This part carries a toy rover's left track drive on its body. Millimetres: x rearward from mid-wheelbase, h above floor, w outboard from the centre plane; points are (x, h).

- Body: end wall at w 82.3, tail at x 12. Spigots, 5.6 across with screw pilots, reach w 86.3 at (-63, 51.5), (-24, 51.5), (-6, 29).
- Gearbox: axis (53.5, 36), 0.41 N m. Its case fills x 21-69, h 20.5-51.5, from w 63 outboard. Its 5.4 boss with pilot ends at w 46. A 1.45 fork slot spans x 62.7-68.3, w 57-63.
- Motor: 24.2 diameter, axis (31.5, 36), inboard to w 30.5. The board on its inner end spans x 20.5-42.5, h 26-52.
- Front-axle slider: h 28-44, 4.8 thick, x -58.5 to -15.5, inner face w 85.8; travels 5 forward, 1 back. Its 4.6 spring ends at x -21.5, 23 N.
- Cover: joint at w 90.7 to x 6, then w 79.5 from x 16. Screws (-46, 57), (-50.5, 24.2); 2.4 pegs (-30, 87), (23, 68). Two more screws tie it to the gearbox at (30.5, 27.5), (30.5, 44.5).
- Motor plug: passage 5.6 x 10.4 at (0.5, 50).
- Cargo deck: 4.6 holes in the sloping top joint at x 30.8, 40.6; catch at (21, 49.5).
- 100,000 yearly.

So many mounts in one piece call for an ABS injection moulding, with 2.5 mm walls and everything drawn along w.

Ahead of x 7 the back is flat at w 83.2, 0.9 mm off the body's wall. Behind the tail it steps in to w 73, and a motor housing runs on to w 27.5, with a two-lobed bulge to w 17.5. A deep tower there lets one screw reach the gearbox boss from the inner end. A 1.3 mm rib enters the fork 12 mm from the axis and sets the case's angle. It can't hold the torque alone: 0.41 / 0.012 = 34 N, 7 mm from the wall that it grows from, would bend some 12 mm of its depth to 34 x 7 / (12 x 1.4² / 6) = 61 MPa, and ABS yields near 40. The cover's two screws into the gearbox, 24.5 mm from the axis, carry it with 0.41 / (2 x 0.0245) = 8.4 N each, so the drive mustn't be loaded with the cover off.

The slider runs on the floor at w 85.7, between ribs with about 0.1 mm of play. Further ribs form both end stops and the spring's seat. Three recesses take the body's spigots, which share the shear with the screws.

The part in build123d (millimetres):

```python
"""Left pod, drawn in the side view: x as in the brief, y is h and z is w."""

from functools import cache
from math import acos, atan2, cos, degrees, hypot, radians, sin, tan
from build123d import *

WALL, DRAFT = 2.5, 0.7
LEFT, RIGHT = -1, 1
SIDES = (LEFT, RIGHT)
WHEELBASE, AXLE_Z = 107, 36
FRONT_X, REAR_X = -WHEELBASE / 2, WHEELBASE / 2
BARREL_X = -34
SEAM_Z = 56
POD_FRONT_R, POD_REAR, POD_REAR_R = 40.7, (REAR_X, 40), 23
POD_BACK = [(7.2, 83.2), (12, 73)]
POD_SEAM = [(6, 90.7), (16, 79.5)]
POD_CHAMFER = 3
POD_SOLE = -119
HOUSING_X, HOUSING_R, HOUSING_W = 12.6, 22.2, 27.5
LOBES, LOBE_R, LOBE_W, LOBE_EDGE = [(30, 34), (46, 34)], 11.3, 17.5, 1.2
HOUSING_BLEND = 3.5
DECK_HOLES, DECK_HOLE_R = (30.8, 40.6), 2.3
DECK_CATCH = (21, 49.5)
POD_SCREWS, POD_SPIGOT_W = [(-63, 51.5), (-24, 51.5), (-6, 29)], 86.3
COVER_SCREWS = [(-46, 57), (-50.5, 24.2)]  # the lower one holds the cover down where the loaded slider prises at it
COVER_PEGS = [(-30, 87), (23, 68)]
LEAD_HOLE, LEAD_SLOT = (0.5, 50), (5.6, 10.4)  # passes a three-way JST PH or EH plug
POD_FLOOR_W = POD_BACK[0][1] + WALL
SLIDER_X = (-5, 38)
SLIDER_HALF = 8
SLIDE_RANGE, SLIDE_PLAY = (-5, 1), 0.1  # the rear stop frees too little belt for a tooth to ride out
SPRING_X = 8
SPRING_L = 24
SPRING_D = 4.6
CASE_W = 63
MOUNT_H = 17
KEY_X = (9, 15)
KEY_T = 1.3
PILOT, CLEAR, BOSS = 1.03, 1.45, 2.7
CUT, KEEP = Mode.SUBTRACT, Mode.INTERSECT
ORIGIN = [(0, 0)]
STANDING = (Align.CENTER, Align.CENTER, Align.MIN)


def polar(r, angle):
    return r * cos(radians(angle)), r * sin(radians(angle))


def lean(height, draft=DRAFT):
    return abs(height) * tan(radians(draft))


def post(spots, root, tip, r, draft=DRAFT, mode=Mode.ADD):
    """Round posts or core holes along z: radius r at the tip, wider at the root by the draft."""
    wide, height = r + lean(tip - root, draft), abs(tip - root)
    with Locations(*[(x, y, min(root, tip)) for x, y in spots]):
        if draft:
            Cone(*((wide, r) if tip > root else (r, wide)), height, align=STANDING, mode=mode)
        else:
            Cylinder(r, height, align=STANDING, mode=mode)


def hole(spots, mouth, end, r, draft=0):
    post(spots, mouth, end, r, draft, CUT)


def bore(spots, mouth, end, r, draft=0):
    """A hole for a pin or shaft, with a lead-in at its mouth."""
    hole(spots, mouth, end, r, draft)
    hole(spots, mouth, mouth + (0.35 if end > mouth else -0.35), r + (lean(end - mouth, draft) - 0.02 if draft else 0), 40)


def pilot(spots, mouth, end, r):
    """A drafted hole for a self-tapping screw; r holds 2 below its mouth."""
    bore(spots, mouth, end, r - lean(abs(end - mouth) - 2), DRAFT)


def rib(spots, root, tip, length, width, draft=DRAFT, corner=0, mode=Mode.ADD):
    """Oblong ribs, pads or pockets along z: length by width at the tip, larger at the root by the draft."""
    with BuildPart() as block:
        for z, more in ((root, lean(tip - root, draft)), (tip, 0)):
            with BuildSketch(Plane.XY.offset(z)):
                if corner:
                    RectangleRounded(length + 2 * more, width + 2 * more, corner + more)
                else:
                    Rectangle(length + 2 * more, width + 2 * more)
        loft(ruled=True)
    with Locations(*spots):
        add(block.part, mode=mode)


def pocket(spots, mouth, floor, length, width, draft=0, corner=0):
    rib(spots, mouth, floor, length, width, draft, corner, CUT)


def outline(points):
    """A flat polygon through the points."""
    area = sum(a[0] * b[1] - a[1] * b[0] for a, b in zip(points, [*points[1:], points[0]]))
    with BuildSketch() as sketch:
        Polygon(*(points if area > 0 else points[::-1]), align=None)
    return sketch.sketch


def prism(sketch, root, tip, draft=0, mode=Mode.ADD, plane=Plane.XY):
    """The sketch drawn from root to tip along the plane's normal, narrowing by the draft."""
    way = 1 if tip > root else -1
    if draft:
        with BuildPart() as drawn:
            extrude(Plane.XY * sketch if way > 0 else mirror(sketch, Plane.XY, mode=Mode.PRIVATE), abs(tip - root), dir=(0, 0, way), taper=draft)
        add(drawn.part.moved(plane.offset(root).location), mode=mode)
    else:
        extrude(plane.offset(root) * sketch, abs(tip - root), dir=plane.z_dir * way, mode=mode)


def pod_slope():
    """The angle of the upward normal of the pod's straight back."""
    dx, dy = POD_REAR[0] - BARREL_X, POD_REAR[1] - SEAM_Z
    return degrees(atan2(dy, dx) + acos((POD_FRONT_R - POD_REAR_R) / hypot(dx, dy)))


def pod_outline(inset=0):
    """An arc round the barrel and one round the gearbox, joined by a sloping back and a flat sole."""
    up = pod_slope()
    front = lambda angle: Vector(BARREL_X, SEAM_Z) + Vector(polar(POD_FRONT_R, angle))
    rear = lambda angle: Vector(POD_REAR) + Vector(polar(POD_REAR_R, angle))
    toe = front(POD_SOLE) - Vector(POD_REAR)
    down = degrees(atan2(toe.Y, toe.X) + acos(POD_REAR_R / toe.length))
    with BuildSketch() as sketch:
        with BuildLine():
            ThreePointArc(front(up), front(180), front(POD_SOLE))
            Line(front(POD_SOLE), rear(down))
            ThreePointArc(rear(down), rear(0), rear(up))
            Line(rear(up), front(up))
        make_face()
        fillet(sketch.vertices().sort_by(Axis.X)[0], 14)
        if inset:
            offset(amount=-inset)
    return sketch.sketch


def jog(step, shift=0, outboard=True):
    """All that lies outboard or inboard of a face that steps inward behind the barrel."""
    (x0, w0), (x1, w1) = step
    slant = shift * tan(atan2(w0 - w1, x1 - x0) / 2)
    far = 140 if outboard else 0
    with BuildPart() as side:
        plan = outline([(-120, w0 + shift), (x0 + slant, w0 + shift), (x1 + slant, w1 + shift), (120, w1 + shift), (120, far), (-120, far)])
        prism(plan, -130, 20, plane=Plane.XZ)
    return side.part


def housing_outline(inset=0):
    r, front = HOUSING_R - inset, HOUSING_X - 8
    with BuildSketch() as sketch:
        with BuildLine():
            Polyline((REAR_X, POD_REAR[1] + r), (front, POD_REAR[1] + r), (front, POD_REAR[1] - r), (REAR_X, POD_REAR[1] - r))
            ThreePointArc((REAR_X, POD_REAR[1] - r), (REAR_X + r, POD_REAR[1]), (REAR_X, POD_REAR[1] + r))
        make_face()
    return sketch.sketch


def lobe(inset):
    """One half of the bulge on the motor housing's end."""
    with BuildPart() as bulge:
        post(ORIGIN, HOUSING_W + inset, LOBE_W + inset, LOBE_R - inset - 0.9, 5)
        if not inset:
            fillet(bulge.edges().sort_by(Axis.Z)[0], LOBE_EDGE)
    return bulge.part


def housing_blend():
    """The cove between the motor housing's top and the pod's back; it runs out under the sloping edge."""
    top, back = POD_REAR[1] + HOUSING_R - 0.2, POD_BACK[1][1] + 0.2
    with BuildPart() as cove:
        with BuildSketch(Plane.YZ.offset(HOUSING_X + 0.3)):
            with BuildLine():
                RadiusArc((top, back - HOUSING_BLEND), (top + HOUSING_BLEND, back), 1.1 * HOUSING_BLEND)
                Polyline((top + HOUSING_BLEND, back), (top, back), (top, back - HOUSING_BLEND))
            make_face()
        extrude(amount=REAR_X - HOUSING_X - 1)
        prism(pod_outline(0.5), back + 1, back - 5, DRAFT, KEEP)
    return cove.part


@cache
def pod_body(inset=0):
    """The inner half of a pod with its motor housing and the housing's bulge, as a solid."""
    seam, root, end, edge = POD_SEAM[0][1], POD_BACK[1][1] + inset, HOUSING_W + inset, POD_CHAMFER - 0.6 * inset
    with BuildPart() as housing:
        prism(housing_outline(inset), root + 0.5, end, DRAFT)
        chamfer(housing.edges().group_by(Axis.Z)[0], edge)
        prism(pod_outline(inset + 0.3), root + 0.5, end, DRAFT, KEEP)
        rib([(HOUSING_X + inset + lean(root - end) + 50, POD_REAR[1])], root + 0.5, end, 100, 100, mode=KEEP)
        with Locations(*LOBES):
            add(lobe(inset))
    with BuildPart() as body:
        prism(pod_outline(inset), seam, POD_BACK[1][1] - 1, DRAFT)
        add(jog(POD_BACK, inset), mode=KEEP)
        add(housing.part)
        if not inset:
            add(housing_blend())
    return body.part


def deck_holes():
    """Two holes on the seam of the sloping back take the pegs of the cargo deck."""
    up = pod_slope()
    (nx, ny), (tx, ty) = polar(1, up), polar(POD_FRONT_R, up)
    with BuildPart() as holes:
        for x in DECK_HOLES:
            z = SEAM_Z + ty - (x - BARREL_X - tx) * nx / ny
            with Locations(Plane((x, z, POD_SEAM[1][1]), z_dir=(nx, ny, 0))):
                Cylinder(DECK_HOLE_R, 2 * WALL + 1.6)
    return holes.part


seam, axle, tower_w = POD_SEAM[0][1], [(REAR_X, AXLE_Z)], CASE_W - MOUNT_H
front, rear = FRONT_X + SLIDER_X[0] + SLIDE_RANGE[0], FRONT_X + SLIDER_X[1] + SLIDE_RANGE[1]
floor = POD_FLOOR_W - 0.5
with BuildPart() as room:
    add(pod_body(WALL))
    post(axle, LOBE_W, tower_w + 1.2, 4.5, mode=CUT)
    rib([(REAR_X + KEY_X[0] + 7, AXLE_Z)], HOUSING_W, CASE_W - 0.5, 14, KEY_T, 0.55, mode=CUT)
    post(POD_SCREWS, floor, POD_SPIGOT_W + 1.7, 4.6, mode=CUT)
    post(COVER_SCREWS, floor, seam, BOSS, mode=CUT)
    post(COVER_PEGS[:1], floor, seam, BOSS, mode=CUT)
    post(COVER_PEGS[1:], POD_BACK[1][1], POD_SEAM[1][1], BOSS, mode=CUT)
    # Guides, end stops and spring seat of the tensioner
    rib([((front + rear) / 2, AXLE_Z + s * (SLIDER_HALF + SLIDE_PLAY + 0.75)) for s in SIDES], floor, seam, rear - front, 1.4, 0.55, mode=CUT)
    rib([(front - 2.1, AXLE_Z - 1.5)], floor, seam, 4, 7, 0.55, mode=CUT)
    rib([(rear + 0.8, AXLE_Z)], floor, seam, 1.5, 2 * SLIDER_HALF + 3, 0.55, mode=CUT)
    rib([(FRONT_X + SPRING_X + SPRING_L + 1.05, AXLE_Z)], floor, seam, 2, SPRING_D, 0.55, mode=CUT)
with BuildPart() as pod:
    add(pod_body())
    post(axle, HOUSING_W + 1, LOBE_W, 5, 5)
    add(room.part, mode=CUT)
    add(jog(POD_SEAM), mode=CUT)
    hole(LOBES[:1], LOBE_W, LOBE_W + 0.6, 7, 45)
    hole([(LOBES[1][0] - 2.5, LOBES[1][1])], LOBE_W, LOBE_W + 0.6, 4.5, 45)
    rib([DECK_CATCH], HOUSING_W, HOUSING_W - 3, 5, 1.6, 3, 0.5)
    hole(axle, LOBE_W, tower_w - 1.8, 2.75, DRAFT)
    hole(axle, tower_w + 1.2, tower_w, BOSS + 0.15, 20)
    hole(axle, tower_w, tower_w - 1.8, CLEAR)
    hole(POD_SCREWS, POD_BACK[0][1], POD_SPIGOT_W, BOSS + 0.25, 3)
    hole(POD_SCREWS, POD_SPIGOT_W, seam, CLEAR)
    pilot(COVER_SCREWS, seam, POD_BACK[0][1], PILOT)
    bore(COVER_PEGS[:1], seam, seam - 5, 1.4)
    bore(COVER_PEGS[1:], POD_SEAM[1][1], POD_SEAM[1][1] - 4.5, 1.4)
    pocket([LEAD_HOLE], POD_BACK[0][1], POD_FLOOR_W, *LEAD_SLOT, corner=1)
    add(deck_holes(), mode=CUT)

result = pod.part
```
